- Stiffens the upper edge of a cabinet's thin back wall, above two large openings.
- Datum: inner face of the back wall y = 0, into the cabinet positive; shell's upper edge z = 0; middle of the width x = 0.
- Back wall: 1 mm steel. Its upper flange reaches 19 mm inwards, with its underside at z = -1.
- Corner posts: end at z = -40; their inboard faces stand at x = ±558.
- Openings' screws: nuts start at z = -70 and reach 14 mm inwards.
- Shelves: nearest edge at y = 54.
- Load: a 250 N push on the back's upper edge, at mid-width.
- Dry nitrogen inside; 300 a year.

A push at mid-width bends the back's edge inwards over more than a metre, and a 1 mm sheet has little to resist that. Rather than a thick bar, I use the back wall itself as one side of a box.

The rail is an angle of 1 mm DC01, laser cut and bent, 40 mm high and 20 mm deep. Its flange lies at the bottom, and the flange's edge is welded to the back wall. Its web stands against the front edge of the back's own upper flange, up to z = 0, and is welded to it from above before the roof goes on. With both welded, rail and wall form a closed section 21 mm deep, with a second moment of about 9,150 mm⁴.

Over the length of 1116 mm, 250 N gives 70 N m. That is about 80 MPa and 3.8 mm of bending, even with no help from the roof.

The rail stays within the top 40 mm, well clear of the screws' nuts, and ends in line with the corner posts' inboard faces. It needs no holes.

The rail has no upper flange of its own. That of a U 38 mm high would lie 1 mm below the back's, and no torch reaches 19 mm into that slit, so the box would stay open along its upper edge.

The model, in CadQuery:

```python
"""Rear rail. Here y = 0 is its face towards the cabinet and z = 0 its lower edge; from the brief's datum they lie at y = 20 and z = -40."""

import cadquery as cq

T = 1
BEND_R = 0.8
WIDTH = 1200
HALF = WIDTH / 2
LIP = 20
SIDE_RAIL_H = 40
CORNER_W = 42

length = 2 * (HALF - CORNER_W)
w = SIDE_RAIL_H
h = LIP  # the web stands against the front edge of the back's upper flange

# Inside of the angle, open towards -Y and +Z
inside = (
    cq.Workplane("XY", origin=(0, -h, T))
    .box(length, h - T, w - T, centered=(True, False, False))
    .edges("|X and >Y and <Z")
    .fillet(BEND_R * T)
)

result = (
    cq.Workplane("XY", origin=(0, -h, 0))
    .box(length, h, w, centered=(True, False, False))
    .edges("|X and >Y and <Z")
    .fillet((BEND_R + 1) * T)
    .cut(inside)
)
```
